- A swinging tool arm must stay put at both ends of its 51° travel. This sprung part, in the arm's tail, holds it against a hardened collar.
- Distances run from the arm's pivot along the bore, whose axis passes through the pivot.
- Bore: 14 mm, blind, floor at 10, mouth at 65.
- Spring: 13.5 mm outside, 2 mm wire, 54 mm free, 9.7 N/mm. It should be 36 mm long with the arm at rest, giving 175 N.
- Keeper: a 3 mm cross pin at 52, its centre 6.5 mm off the bore's axis.
- Collar at rest: a flank 51.1 mm from the pivot, its normal 48° to the bore. In mid-swing: a curved face 68 mm from the pivot, its two edges rounded to 10 mm radius. Swung out, with the tool left in the spindle: a plain neck 66 mm from the pivot, its normal 21° to the bore.
- Holding moment at rest: at least twice the tool's 5.1 N m.
- Greased twice a year; some coolant.
- 3,000 a year.

Everything here follows from a small, heavily loaded contact. As it climbs from the flank over the collar's rounded edge, the nose presses at an estimated 2.9 GPa, still to be tested, so the part is turned from 100Cr6, hardened to 60 HRC and ground.

- **Nose:** a half ball of 6.98 mm radius, the same as the body, so it runs into the guide without an edge. Seated, its centre is 66 mm from the pivot. The flank turns 175 N into 175 × tan 48° = 194 N sideways, and 194 × 0.066 = 12.8 N m.
- **Guiding:** that side force acts only 1 mm outside the bore's mouth, so it hardly tips the plunger. The body has 0.04 mm play in the bore.
- **Waist:** 9.6 mm across, which clears the keeper by 0.2 mm. It is 9.5 mm long, giving 5.5 mm of travel inward and 1 mm outward. The curved face needs 5 mm inward; the outward spare lets the nose seat before the keeper stops it. The waist runs all round, so the plunger may turn.
- **Back:** a flat face at 46 mm sets the spring's length.
- **Swung out:** the neck holds the nose's centre at 63.2 mm, 2.8 mm further in, where the spring gives 202 N. That makes 202 × tan 21° = 78 N sideways, and 78 × 0.0632 = 4.9 N m toward the outer stop. The fork is then empty, so this has only the arm itself to hold.

The part in CadQuery (millimetres):

```python
"""Detent plunger."""

import cadquery as cq

SLIP = 0.01
TAIL_BORE = 14
PLUNGER_R, PLUNGER_BACK, NOSE_AT, WAIST_R, WAIST = TAIL_BORE / 2 - 2 * SLIP, 46, 66, 4.8, (49.5, 59)

PLUNGER = [(0, PLUNGER_BACK), (PLUNGER_R - 0.4, PLUNGER_BACK), (PLUNGER_R, PLUNGER_BACK + 0.8), (PLUNGER_R, WAIST[0]), (WAIST_R, WAIST[0]),
           (WAIST_R, WAIST[1]), (PLUNGER_R, WAIST[1]), (PLUNGER_R, NOSE_AT), (0, NOSE_AT)]

nose = cq.Workplane("XY", origin=(0, 0, NOSE_AT)).sphere(PLUNGER_R)

plunger = (
    cq.Workplane("XZ")
    .polyline(PLUNGER)
    .close()
    .revolve(360, (0, 0), (0, 1))
    .union(nose)
)

result = plunger
```
